This pinion moves a door lock's bolt through a rack, at the overhung end of a gear motor's shaft.

- Rack: ISO 53, module 0.9, 20 degrees, pitch line 5.27 mm from the axis; one turn must move it 31.1 mm.
- Shaft: case-hardened steel, 3 mm square with corners ground to Ø3.96. It ends 3.3 mm in front of the housing's face and has an M1.6 thread in its end.
- Screw: M1.6 x 4, head Ø3.9 and 0.6 high. It should only keep the pinion on, not carry torque.
- Nothing may stand more than 6.3 mm in front of the housing's face, screw included.
- No play on the shaft; the lock reverses at every stroke.
- Up to 71 N at the teeth when the rack hits its stop.
- Pressed on with about 600 N. Humid indoor air. 500,000 a year.

31.1 mm a turn is 11 teeth of module 0.9. A shift of 0.36 module puts the rack's pitch line at 5.27 mm, and thinning the teeth leaves about 0.1 mm of backlash.

At 4.3 mm wide, the stop's 71 N gives 71 / (4.3 × 0.9) × 3 = 55 MPa at the roots. So 42CrMo4 can stay unhardened, and that helps the fit: two small ribs on each flat of the square socket are crushed by 0.035 mm as the pinion goes on, which takes out the play. The shaft's round corners centre it, with 0.02 mm of press.

Metal injection moulding forms the blind socket and its ribs, which a broach couldn't. A 0.9 mm web closes the socket and rests on the shaft's end, and the screw's head clamps it there, flush in a recess. The back face runs 0.5 mm off the housing, and its gate stub is sunk in a well. Phosphate is porous, so it is oiled to protect the steel.

CAD program (build123d, mm):

```python
"""Output pinion. Its back face lies at z = 0, 0.5 in front of the housing's face, and +z points away from the housing.

STEP_Z (the housing's face), OUT_Z, OUT_SEAT and SHAFT_TOP are levels above the housing's back.
"""

import math
from build123d import *

STEP_Z = 14.7
LEAD_IN = 0.3
PRESSURE_ANGLE = 20
GATE_SUNK, GATE_WELL_D = 0.3, 0.9  # depth of the gate's well in the back face; its width here is OUT_GATE_WELL_D
OUT_GATE_R = 3.0
OUT_GATE_WELL_D = 1.4
PINION_SCREW_FREE_D = 1.8
FRONT_BUSH = (4, 6, 3)
JOURNAL_PLAY = 0.04
SQUARE = 3.0
OUT_MODULE, OUT_TEETH, OUT_SHIFT, OUT_THINNING, OUT_TIP_D, OUT_ROOT_D = 0.9, 11, 0.36, 0.12, 12.1, 8.1
OUT_WIDE = 4.3
OUT_STAND_OFF = 0.5
OUT_TIP_R = 0.22
OUT_EDGE = 0.08
RECESS_D, RECESS_DEEP = 4.2, 0.6
OUT_WEB, SQUARE_PLAY, CORNER_PRESS = 0.9, 0.06, 0.02
CRUSH_RIB_D, CRUSH_RIB_SPAN, CRUSH_RIB_PRESS = 0.4, 1.7, 0.035
OUT_Z = STEP_Z + OUT_STAND_OFF
OUT_SEAT = OUT_Z + OUT_WIDE - RECESS_DEEP
SHAFT_TOP = OUT_SEAT - OUT_WEB
UP = (Align.CENTER, Align.CENTER, Align.MIN)


def tooth_outline(module, teeth, shift, tip_r, root_r, thinning=0):
    """Involute teeth with full round roots, the first on +x; shift and thinning are in modules."""
    angle, pitch = math.radians(PRESSURE_ANGLE), 2 * math.pi / teeth
    base_r = module * teeth / 2 * math.cos(angle)
    half = (math.pi / 2 + 2 * shift * math.tan(angle) - thinning) / teeth + math.tan(angle) - angle
    rolls = [math.sqrt((tip_r / base_r) ** 2 - 1) * (k / 7) ** 0.8 for k in range(8)]
    flank = [(base_r * math.hypot(1, roll), half - roll + math.atan(roll)) for roll in rolls]

    def at(r, turn):
        return r * math.cos(turn), r * math.sin(turn)

    with BuildLine() as tooth:
        for side in (-1, 1):
            Spline(*[at(r, side * turn) for r, turn in flank])
        ThreePointArc(at(tip_r, -flank[-1][1]), at(tip_r, 0), at(tip_r, flank[-1][1]))
        ThreePointArc(at(base_r, half), at(root_r, pitch / 2), at(base_r, pitch - half))
    with BuildSketch() as sketch:
        add(Face(Wire([edge.rotate(Axis.Z, 360 * k / teeth) for k in range(teeth) for edge in tooth.edges()])))
    return sketch.sketch


def gate_wells(radius, count, face_z, deep=GATE_SUNK, diameter=GATE_WELL_D):
    """Wells in a gear's back face, which keep the stubs of its gates below that face."""
    with BuildPart() as wells:
        with Locations((0, 0, face_z)), PolarLocations(radius, count):
            Cone(diameter / 2, diameter / 2 - deep / 4, deep, align=UP)
    return wells.part


def output_teeth():
    with BuildSketch() as sketch:
        add(tooth_outline(OUT_MODULE, OUT_TEETH, OUT_SHIFT, OUT_TIP_D / 2, OUT_ROOT_D / 2, OUT_THINNING))
        fillet(sketch.vertices().group_by(lambda corner: round(math.hypot(corner.X, corner.Y), 2))[-1], OUT_TIP_R)
    return sketch.sketch


def output_socket():
    """The room of the pinion's square socket. The square's ground corners centre it, and the flats crush its ribs, which leaves no play."""
    deep = SHAFT_TOP - OUT_Z
    with BuildPart() as socket:
        with BuildSketch():
            Circle((FRONT_BUSH[0] - JOURNAL_PLAY - CORNER_PRESS) / 2)
            Rectangle(SQUARE + SQUARE_PLAY, SQUARE + SQUARE_PLAY, mode=Mode.INTERSECT)
        extrude(amount=deep)
        with BuildSketch(Plane.XY.offset(2 * LEAD_IN)):
            with PolarLocations(SQUARE / 2 - CRUSH_RIB_PRESS + CRUSH_RIB_D / 2, 4), GridLocations(0, CRUSH_RIB_SPAN, 1, 2):
                Circle(CRUSH_RIB_D / 2)
        extrude(amount=deep, mode=Mode.SUBTRACT)
    return socket.part


with BuildPart() as pinion:
    extrude(output_teeth(), OUT_WIDE)
    chamfer(pinion.edges().group_by(Axis.Z)[-1], OUT_EDGE)
    # The socket's floor stops on the shaft's end, and the screw keeps it there
    add(output_socket(), mode=Mode.SUBTRACT)
    chamfer(pinion.faces().sort_by(Axis.Z)[0].inner_wires()[0].edges(), LEAD_IN)
    add(gate_wells(OUT_GATE_R, 1, 0, diameter=OUT_GATE_WELL_D), mode=Mode.SUBTRACT)
    with Locations((0, 0, OUT_WIDE)):
        CounterBoreHole(PINION_SCREW_FREE_D / 2, RECESS_D / 2, RECESS_DEEP)

result = pinion.part
```
